Please design the tread for the wheels of a motor-driven carriage that creeps over steel plate in shipyards at up to 2 m/min. The wheel is an aluminium hub whose cylindrical rim is 128 mm in diameter and 36 mm wide. The rolling diameter has to be 150 mm, since the gearing is worked out for it. On uneven plate two wheels may carry everything, so count on 900 N on one wheel, and on 40 N m of drive torque if the others lose their grip. The plate is oily, covered in scale and sometimes warm. The tread must never creep round on the rim. We need 800 a year.

Oil rules out natural rubber, which swells in it, so this is NBR. It is moulded and vulcanised straight onto the hub, because a pushed-on ring could creep. The bond has plenty in hand: 40 N m at 64 mm radius is 625 N, spread over pi x 128 x 34 = 13,700 mm², or 0.05 MPa.

The two diameters leave 11 mm of rubber. I make it 34 mm wide, which leaves 1 mm of bare rim on each side where the mould can close on metal. The outer edges are rounded 3 mm, as a sharp rubber edge tears on scale and weld beads. The tread is plain, with no pattern to pick up scale.

CAD program (build123d, mm):

```python
"""Tyre."""

from build123d import *

WHEEL_D = 150
WHEEL_W = 36
HUB_D = 128


def turned(*corners, edge=0.5):
    """Revolves the corners (radius, z) about z. Outer square corners are broken by edge, or by a corner's own third value."""
    points, area = [], sum(a[0] * b[1] - a[1] * b[0] for a, b in zip(corners, corners[1:] + corners[:1]))
    for before, corner, after in zip(corners[-1:] + corners[:-1], corners, corners[1:] + corners[:1]):
        p = Vector(corner[:2])
        a, b = (Vector(before[:2]) - p).normalized(), (Vector(after[:2]) - p).normalized()
        size = corner[2] if len(corner) > 2 else edge
        square = p.X > 0 and size and abs(a.dot(b)) < 0.01 and b.cross(a).Z * area > 0
        points += [p + a * size, p + b * size] if square else [p]
    revolve(Face(Wire.make_polygon([(p.X, 0, p.Y) for p in points])), Axis.Z)


def ring(inner, outer, length, edge=0.0):
    with BuildPart() as part:
        turned((inner / 2, 0), (outer / 2, 0), (outer / 2, length), (inner / 2, length), edge=edge)
    return part.part


with BuildPart() as tyre:  # vulcanised on the hub
    add(ring(HUB_D, WHEEL_D, WHEEL_W - 2))
    fillet(tyre.edges().filter_by(GeomType.CIRCLE).group_by(SortBy.RADIUS)[-1], 3)

result = tyre.part
```
